This socket joins a soft tube of 3.2 mm bore to a plug-in insert, with a sliding latch across it. Take the tube's end as zero, toward the insert. The insert's 9.2 mm nose starts at 3 mm, with a 1.5 mm O-ring on a 7.2 mm groove floor from 6.8 to 8.9 mm. Its waist starts at 13 mm, a 10.1 mm pilot follows from 17.6 mm, and its flange stops at 19 mm. The latch is a plate 13 mm wide and 3 mm thick, at 13.3 to 16.3 mm, with side catches standing out 0.5 mm. Its pad rests 11.35 mm from the axis and must stop after 2 mm under 20 N. Its 10 mm wide leaf spring lies along the socket and presses 6.9 mm from the axis, 1 mm up. The passage is 2 mm or wider at 0.3 bar. Presses fill stiff clear plastics only above 1 mm of wall. Make 20,000 a year.

The latch needs a stiff guide, so I mould this in clear PC. The socket is 9.5 mm at the O-ring, which leaves 1.15 mm for the 1.5 mm cord, a 23% squeeze. Core pins form it without a seam. The mouth widens to 10.4 mm with a chamfer to guide a skewed insert.

The latch slot is 3.2 mm wide, 0.2 mm over the plate. A step in its sides holds the catches, so the latch snaps in and stays. Two lands 9.35 mm from the axis stop the pad after 2 mm, and the spring never takes the full thumb force. The 13.8 mm collar carries the spring's toe, and a flat beside it gives the leaf room.

The barb has a 4.15 mm crest and a 2.2 mm hole. Its wall would be near 0.6 mm, too thin to fill, so it is moulded with a smaller hole and drilled.

The model, in FreeCAD:

```python
"""Coupling body."""

import math
import FreeCAD as App
import Part
from FreeCAD import Vector

DRAFT, PLAY = 0.6, 0.2
BARB_L, BARB_CONE, BARB_TIP, BARB_CREST, BARB_SHANK, BARB_ROOT = 10, 4.5, 3.2, 4.15, 3.45, 4  # hose barb for a 3.2 bore
BARB_BORE = 2.2
BARREL_D, COLLAR_D, COLLAR_L, HEAD_D, HEAD_Z, FACE_Z, PANEL = 13, 13.8, 2, 19.5, 11.5, 19, (9, 6.5, 1.5)
SLOT_Z = 13.2
SLOT_T = 3.2
PILLAR = 4.6
LATCH_W = 13
LATCH_TRAVEL = 2
PAD_Y = 11.35
SOCKET_D = 9.5
SOCKET_FLOOR = 2.2
MOUTH_D = 10.4
MOUTH_LEAD = 0.9
CATCH_OUT = 0.5
LEAF_W = 10
GLAND_Z = 6.8
LATCH_Z, LATCH_T = SLOT_Z + PLAY / 2, SLOT_T - PLAY
SLOPE = math.tan(math.radians(DRAFT))


def revolved(*points):
    """An outline of (radius, z) or (radius, z, corner radius), revolved about Z."""
    corners = [Vector(p[0], 0, p[1]) for p in points]
    edges = []
    pen = corners[0]
    for p, before, at, after in zip(points[1:], corners, corners[1:], corners[2:] + corners[:1]):
        if len(p) == 3:
            back, ahead = (before - at).normalize(), (after - at).normalize()
            half = back.getAngle(ahead) / 2
            reach = p[2] / math.tan(half)
            start, end = at + back * reach, at + ahead * reach
            middle = at + (back + ahead).normalize() * (p[2] / math.sin(half) - p[2])
            edges.append(Part.LineSegment(pen, start).toShape())
            edges.append(Part.Arc(start, middle, end).toShape())
            pen = end
        else:
            edges.append(Part.LineSegment(pen, at).toShape())
            pen = at
    edges.append(Part.LineSegment(pen, corners[0]).toShape())
    return Part.Face(Part.Wire(edges)).revolve(Vector(0, 0, 0), Vector(0, 0, 1), 360)


def barb():
    """A solid hose barb, standing on z = 0."""
    root, crest = BARB_ROOT / 2, BARB_L - BARB_CONE
    return revolved((0, 0), (root + 0.2, 0), (root, 0.2), (BARB_SHANK / 2, crest - 1), (BARB_SHANK / 2, crest - 0.1), (BARB_CREST / 2, crest),
                    (BARB_TIP / 2, BARB_L, 0.3), (0, BARB_L))


bore_d = BARB_BORE

barrel, collar, head, socket, mouth, bore = (d / 2 for d in (BARREL_D, COLLAR_D, HEAD_D, SOCKET_D, MOUTH_D, bore_d))
guide, wide = LATCH_W / 2 + PLAY, LATCH_W / 2 + CATCH_OUT + PLAY
gape, lean = HEAD_D * SLOPE, (SLOT_Z - GLAND_Z) * SLOPE

body = revolved((0, 0), (BARB_ROOT / 2 + 0.2, 0), (collar, 0.2, 0.4), (collar, COLLAR_L), (barrel, COLLAR_L + 0.3),
                (barrel, HEAD_Z - 0.2, 0.8), (head, HEAD_Z, 0.6), (head, FACE_Z - 1.2, 0.5), (head - 1, FACE_Z - 1.1),
                (head - 1, FACE_Z - 0.1, 0.5), (mouth + 1, FACE_Z), (0, FACE_Z))
body = body.fuse(barb().rotated(Vector(0, 0, 0), Vector(1, 0, 0), 180))

# finger panel
panel_w, panel_h, panel_r = PANEL
panel = Part.makeBox(panel_w, collar, panel_h, Vector(-panel_w / 2, -collar, (COLLAR_L + HEAD_Z - panel_h) / 2))
panel = panel.makeFillet(panel_r, [e for e in panel.Edges if e.BoundBox.YLength > collar / 2])
panel = panel.common(Part.makeCylinder(collar, HEAD_Z))
body = body.fuse(panel)

# land that stops the thumb pad
land = Part.makeBox(LATCH_W, SLOT_T, SLOT_Z - HEAD_Z, Vector(-LATCH_W / 2, PAD_Y - LATCH_TRAVEL - SLOT_T, HEAD_Z + 0.3))
body = body.fuse(land).removeSplitter()

# flat and notch for the leaf
notch_w = LEAF_W + 2 * PLAY
body = body.cut(Part.makeBox(notch_w, head, LATCH_Z - COLLAR_L, Vector(-notch_w / 2, barrel - PLAY, COLLAR_L)))

# latch slot, stepped for the catches, with draft both ways from the step
right = [(HEAD_D, -HEAD_D), (HEAD_D, -PILLAR), (wide + 0.1, -PILLAR), (wide, 0), (guide, 0),
         (guide + 0.1, PILLAR + 0.8), (HEAD_D, PILLAR + 0.8), (HEAD_D, HEAD_D)]
outline = right + [(-x, y) for x, y in reversed(right)]
plan = Part.makePolygon([Vector(x, y, 0) for x, y in outline + outline[:1]])
slot = Part.Face(plan).extrude(Vector(0, 0, FACE_Z))
outline = [(-HEAD_D, SLOT_Z - gape), (0, SLOT_Z), (HEAD_D, SLOT_Z - gape), (HEAD_D, SLOT_Z + SLOT_T + gape),
           (0, SLOT_Z + SLOT_T), (-HEAD_D, SLOT_Z + SLOT_T + gape)]
side = Part.makePolygon([Vector(-head - 1, y, z) for y, z in outline + outline[:1]])
slot = slot.common(Part.Face(side).extrude(Vector(2 * (head + 1), 0, 0)))
body = body.cut(slot)

# the slot's side windows end round
window_l = HEAD_D + 1
body = body.cut(Part.makeCylinder(LATCH_T / 2, window_l, Vector(-window_l / 2, -PILLAR - 0.5, SLOT_Z + SLOT_T / 2), Vector(1, 0, 0)))

body = body.cut(revolved((0, -BARB_L), (bore, -BARB_L), (bore, SOCKET_FLOOR - 0.6), (socket - lean, SOCKET_FLOOR, 0.8), (socket + lean, SLOT_Z - 1.2),
                         (mouth, SLOT_Z), (mouth, FACE_Z - MOUTH_LEAD), (mouth + MOUTH_LEAD - 0.1, FACE_Z), (0, FACE_Z)))

result = body.removeSplitter()
Part.show(result)
```
